Three shelves tie the left column of a cabinet together and form the floors and ceilings of its niches and drawer bays. At 3,000 cabinets that makes 9,000 a year. Datum: x leftwards from the divider, y back from the front plane, z down from the shelf's upper face.

- Divider at x = 0: bolts for 15 mm cams at y = 53 and 309, 8 mm dowels at y = 117 and 245.
- Cabinet side at x = 402: the same bolts, dowels at y = 85 and 277.
- Bolts and dowels lie at z = 8. Cam centres are 34 mm from each wall; dowels stand 20 mm proud.
- A front upright fills x = 384 to 402, y = 0 to 16, with its rear inner edge rounded to 3 mm.
- Back panel at y = 359.
- Load: 150 N, spread. Sag under 1/200 of the length.
- The front edge is in full view, flush with the front plane.

Sag is no problem on this short span: 16 mm MDF, 402 long and 358 deep, bends about 0.4 mm under 150 N, against 2 mm allowed. That thickness also puts the bolts in the middle of the edge.

The board stops 1 mm behind the front plane, to leave room for a 1 mm edge band that hides the core. Its left front corner is notched round the upright, 18.5 mm wide and back to y = 16.5. The notch's 3.5 mm radius follows the upright's 3 mm one with 0.5 mm of air.

Four cam bores open on the underside, where a niche or drawer hides them best; at 12.5 deep they leave 3.5 mm of the upper face. Sawing, routing and edge boring make the whole piece from stock decor-faced board.

The model, in FreeCAD:

```python
"""Left fixed shelf.

The origin is midway between divider and side, on the front plane, at half the board's thickness.
x runs to the right, y back and z up.
"""

import FreeCAD as App
import Part
from FreeCAD import Vector

LEFT, RIGHT = HANDS = -1, 1
BOARD, THICK, THIN = 16, 18, 3
BAND = 1
WIDTH = 1000
DEPTH = 380
STILE_W, LEFT_BAY = 34, 384
NOTCH_R = 3.5
PLAY = 0.5  # between the notch and the upright
NOTCH_W, NOTCH_L = STILE_W - BOARD + PLAY, BOARD + PLAY
OUTER = WIDTH / 2 - THICK
INNER = OUTER - BOARD
OPENING = OUTER - STILE_W
DIVIDER_X = LEFT_BAY + BOARD / 2 - OPENING
REAR = DEPTH - THICK - THIN
SPAN = {hand: INNER - hand * DIVIDER_X - BOARD / 2 for hand in HANDS}  # side to divider
CAM_D, CAM_H, CAM_BACK = 15, 12, 34
BOLT_HOLE = 8
DOWEL_D, DOWEL_L, DOWEL_IN = 8, 30, 10
# Each row: cams, dowels
SIDE_ROW = ((53, 309), (85, 277))
DIVIDER_ROW = {LEFT: ((53, 309), (117, 245)), RIGHT: ((69, 325), (101, 293))}


def edge_bores(x, way, ys, d, depth):
    return [Part.makeCylinder(d / 2, depth, Vector(x, y, 0), Vector(way, 0, 0)) for y in ys]


def cam_holes(board, x, way, row):
    """The half of a cam joint that lies in a board's edge; the cams show on the underside."""
    cam_ys, dowel_ys = row
    cams = [
        Part.makeCylinder(CAM_D / 2, CAM_H + 0.5, Vector(x + way * CAM_BACK, y, -BOARD / 2))
        for y in cam_ys
    ]
    bolts = edge_bores(x, way, cam_ys, BOLT_HOLE, CAM_BACK - BOLT_HOLE / 2)
    dowels = edge_bores(x, way, dowel_ys, DOWEL_D, DOWEL_L - DOWEL_IN + 0.5)
    for bore in cams + bolts + dowels:
        board = board.cut(bore)
    return board


def stile_notch(x):
    """The corner of a shelf that the stile stands in; x is the shelf's end."""
    notch = Part.makeBox(
        2 * NOTCH_W, 2 * NOTCH_L, 2 * BOARD, Vector(x - NOTCH_W, -NOTCH_L, -BOARD)
    )
    upright = [e for e in notch.Edges if abs(e.tangentAt(e.FirstParameter).z) > 0.9]
    return notch.makeFillet(NOTCH_R, upright)


hand = LEFT

shelf = Part.makeBox(
    SPAN[hand], REAR - BAND, BOARD, Vector(-SPAN[hand] / 2, BAND, -BOARD / 2)
).cut(stile_notch(hand * SPAN[hand] / 2))
for end, row in ((hand, SIDE_ROW), (-hand, DIVIDER_ROW[hand])):
    shelf = cam_holes(shelf, end * SPAN[hand] / 2, -end, row)

result = shelf
Part.show(result)
```
